Four thin tool ropes turn round at the top of the left arm's rail, and something has to hold their pulleys. Take the rail's seat, the spar's centreline and the spar's top end as datums. The spar is 12 mm wide and 15.5 mm deep behind the seat. The rail's M3 screws go into it from the front, the top one 10 mm below its end and the others every 20 mm below that; cross screws must miss them. The pulleys, 23 mm across and 4 mm wide, stand side by side on a 6 mm tube, 16 mm long, with an M4 screw through it: 26 to 42 mm from the centreline toward the right, seen from the front, 9 mm above the spar's end and 3 mm in front of the seat. Their ropes run down 13.5 mm in front of the seat and 7.5 mm behind it, each run up to 93 N.

The carriage must be stopped 14 mm below the spar's end; its plate lies 7.5 to 11.5 mm in front of the seat, reaching 31 mm sideways, and other parts of it come within 2 mm of the seat. Seven a year.

With every run at its peak the pulleys pull down with 4 × 2 × 93 = 744 N, on average 28 mm from the spar's side. I carry that on a triangular strut, 6 mm thick, which lies wholly behind the rail's seat, where the carriage can't reach it. It bears on the spar over 83 mm. Two M3 screws through the spar hold it; the upper one, 79 mm above the strut's foot, sees about 744 × 28 / 79 = 264 N of pull, besides its share of the 744 N across the joint.

The pulleys sit in a fork with 3 mm cheeks, 16 mm apart, so the M4 screw clamps cheeks and tube together. The fork is 17.5 mm deep and stays between the front and back ropes. Its lower face is the carriage's stop. With a front 8.5 mm from the seat it would overlap the carriage's plate by only 1 mm, enough for homing but not for hard crashes. The carriage must be stopped in those too, so the fork's front lies 3 mm further forward, 11.5 mm in front of the seat: it meets the plate's full 11.5 − 7.5 = 4 mm, and still clears the front ropes by 1.5 mm.

The bracket is milled from 6061 plate, with a window in the strut; the cross holes are drilled in a jig.

CAD program (build123d, mm):

```python
"""Top bracket left. x points to the right, y up and z to the front. The origin lies on the spar's centreline, 40.5 mm in front of the rail's seat and 546 mm below the spar's top end.
The bracket is drawn for the right arm, and mirrored in the last line."""

import math
from build123d import *

DEPTH_RANGE = (146, 412)
IDLER_W = 4
RETURN_D = 23
PITCHES = {2: 0.4, 2.5: 0.45, 3: 0.5, 4: 0.7, 5: 0.8, 6: 1, 8: 1.25}
RAIL_Z = -40.5
SPAR_HALF = 6
FRONT_RUN, BACK_RUN = -27, -48
INNER_BANDS, OUTER_BANDS = [40 - 4 * k for k in range(4)], [32 + 4 * k for k in range(4)]  # the tool loops' runs beside the rail
TOP_Y = 555
CHEEK = 3
TOP_FOOT, TOP_STRUT, TOP_SCREWS, TOP_BACK, TOP_FRONT = 462, (533, 545), (486, 541), -46.5, -29  # the fork's front is level with that of the carriage's plate, which it stops
CARRIAGE_L = 120
X = Vector(1, 0, 0)
UP = (Align.CENTER, Align.CENTER, Align.MIN)
CUT = Mode.SUBTRACT
RETURN_Z = (FRONT_RUN + BACK_RUN) / 2
TOP_STACK, LOW_STACK = ((min(bands) - IDLER_W / 2, max(bands) + IDLER_W / 2) for bands in (INNER_BANDS, OUTER_BANDS))


def sketch(plane, corners):
    """A closed outline; a third number rounds that corner."""
    with BuildSketch(plane) as drawn:
        Polygon(*[p[:2] for p in corners], align=None)
        for r in sorted({p[2] for p in corners if len(p) > 2}):
            fillet([drawn.vertices().sort_by_distance((*p[:2], 0))[0] for p in corners if p[2:] == (r,)], r)
    return drawn.sketch


def pad(corners, low, high, plane=Plane.XY, mode=Mode.ADD):
    extrude(sketch(plane.offset(low), corners), high - low, dir=plane.z_dir, mode=mode)


def drill(mouths, way, d, depth, mode=CUT):
    with Locations(*[Plane(p, z_dir=way).location for p in mouths]):
        Cylinder(d / 2, depth, align=UP, mode=mode)


def tap(mouths, way, d, depth):
    """A blind thread, drilled three pitches deeper."""
    drill(mouths, way, d, depth)
    drill(mouths, way, d - PITCHES[d], depth + 3 * PITCHES[d])


def handed(part, side):
    return part if side == "right" else mirror(part, Plane.YZ)


def clevis(near, far, root, mouth, tip):
    """A fork round the stack of return pulleys, from its root to the cheeks' tips."""
    out = math.copysign(CHEEK, far)
    return [(near - out, root, 1), (far + out, root, 2), (far + out, tip, 1), (far, tip), (far, mouth, 1.6), (near, mouth, 1.6), (near, tip), (near - out, tip, 1)]


side = "left"

near, far, root = -TOP_STACK[0], -TOP_STACK[1], DEPTH_RANGE[1] + CARRIAGE_L
with BuildPart() as bracket:
    pad([(-SPAR_HALF, TOP_FOOT), (-SPAR_HALF, TOP_STRUT[1]), (near + 1, TOP_STRUT[1]), (near + 1, root + 4), (-37, root + 4), (-SPAR_HALF - 1.5, TOP_FOOT)], TOP_BACK, RAIL_Z)
    pad([(-SPAR_HALF - 2, TOP_SCREWS[0] + 5, 2.1), (-SPAR_HALF - 2, TOP_STRUT[0] + 3, 2.1), (near + 4, TOP_STRUT[0] + 3, 2.1), (near + 4, root - 1), (-30, root - 1, 2.1), (-13, TOP_SCREWS[0] + 5, 2.1)], TOP_BACK, RAIL_Z, mode=CUT)
    pad(clevis(near, far, root, TOP_Y - RETURN_D / 2 - 2, TOP_Y + 5), TOP_BACK, TOP_FRONT)
    drill([(near + CHEEK, TOP_Y, RETURN_Z)], -X, 4.1, near - far + 2 * CHEEK)
    tap([(-SPAR_HALF, y, (RAIL_Z + TOP_BACK) / 2) for y in TOP_SCREWS], -X, 3, 7.5)

result = handed(bracket.part, side)
```
